- The foremost ring of a 35 mm lens: the user turns it to set the aperture, and filters screw into it. Datum: the front face of the aperture sleeve that it joins.
- Sleeve: 36.4 mm outside; 34 x 0.5 mm inside thread reaching 2.3 mm behind the datum, with a step 3.1 mm behind.
- Barrel inside it, not turning: 30.96 mm across, ending 1 mm behind the datum.
- Filter: 40.5 x 0.5 mm thread, open to the front.
- Light enters the glass cell's 27.6 mm mouth, 1.2 mm behind the datum, at up to 31.5 degrees off the axis.
- Up to 1 N m when a stuck filter is freed.
- Bare or gloved fingers, rain, knocks; diameter up to 53 mm.
- 1,500 a year.

This ring takes the knocks and the filter thread's wear, so it is brass, turned and chromed with the threads masked.

A rear spigot screws into the sleeve until the rim seats on its front face. The spigot is 2.6 mm long, 0.5 mm short of the sleeve's step, so the rim always seats first. Its thread has a relief in front of it, against the rim, and the 31.4 mm bore clears the fixed barrel by 0.2 mm all round. At the front of that bore the incoming light is 27.6 + 2 x 2.1 x tan 31.5° = 30.2 mm across, so nothing is cut off.

The filter thread is 1.8 mm long above a relief, over a 0.9 mm floor. An outside of 46 mm leaves 2.75 mm of wall round it and stands well proud of the sleeve for the fingers. Forty-eight open vee notches, 0.27 mm deep, give grip.

Freeing a filter also tries to unscrew this ring, so its thread is lacquered. That joint has to be tested at 1 N m.

The part in FreeCAD (millimetres):

```python
"""Front ring."""

from math import radians, tan
import FreeCAD as App
import Part
from FreeCAD import Vector

FILTER_THREAD = 40.5
RELIEF = 0.8
THREAD_EDGE = 0.35
CLEAR = 0.2
EDGE = 0.2
NECK_THREAD = 34
RING_D, RING_L, NOTCHES, NOTCH_AT, NOTCH_DEEP, NOTCH_ANGLE = 46, 3.5, 48, 1, 0.27, 120
RING_BORE, RING_FLOOR, RING_SPIGOT = 31.4, 0.9, 2.6

# Half section as (radius, z): the outside runs from rear to front, then the bore runs back.
FRONT_RING = [
    (NECK_THREAD / 2 - THREAD_EDGE, -RING_SPIGOT),
    (NECK_THREAD / 2, -RING_SPIGOT + THREAD_EDGE),
    (NECK_THREAD / 2, -RELIEF),
    ((NECK_THREAD - RELIEF) / 2, -RELIEF),
    ((NECK_THREAD - RELIEF) / 2, 0),
    (RING_D / 2 - EDGE, 0),
    (RING_D / 2, EDGE),
    (RING_D / 2, RING_L - EDGE),
    (RING_D / 2 - EDGE, RING_L),
    (FILTER_THREAD / 2, RING_L),
    (FILTER_THREAD / 2, RING_FLOOR + RELIEF),
    ((FILTER_THREAD + CLEAR) / 2, RING_FLOOR + RELIEF),
    ((FILTER_THREAD + CLEAR) / 2, RING_FLOOR),
    (RING_BORE / 2 + EDGE, RING_FLOOR),
    (RING_BORE / 2, RING_FLOOR - EDGE),
    (RING_BORE / 2, -RING_SPIGOT),
]

origin, axis = Vector(0, 0, 0), Vector(0, 0, 1)

section = Part.makePolygon([Vector(r, 0, z) for r, z in FRONT_RING + FRONT_RING[:1]])
ring = Part.Face(section).revolve(origin, axis, 360)
# Turn the seam into the first notch, so that it splits no face between notches
ring = ring.rotated(origin, axis, NOTCH_AT)

# An engraved groove, its depth measured along x from the outside of the ring
high = NOTCH_DEEP + 0.02
half = high * tan(radians(NOTCH_ANGLE / 2))
triangle = Part.makePolygon([
    Vector(-NOTCH_DEEP, 0, 0),
    Vector(high - NOTCH_DEEP, -half, 0),
    Vector(high - NOTCH_DEEP, half, 0),
    Vector(-NOTCH_DEEP, 0, 0),
])
groove = Part.Face(triangle).extrude(Vector(0, 0, RING_L))
groove = groove.translated(Vector(RING_D / 2, 0, 0))
notches = [groove.rotated(origin, axis, NOTCH_AT + i * 360 / NOTCHES) for i in range(NOTCHES)]

result = ring.cut(notches)
Part.show(result)
```
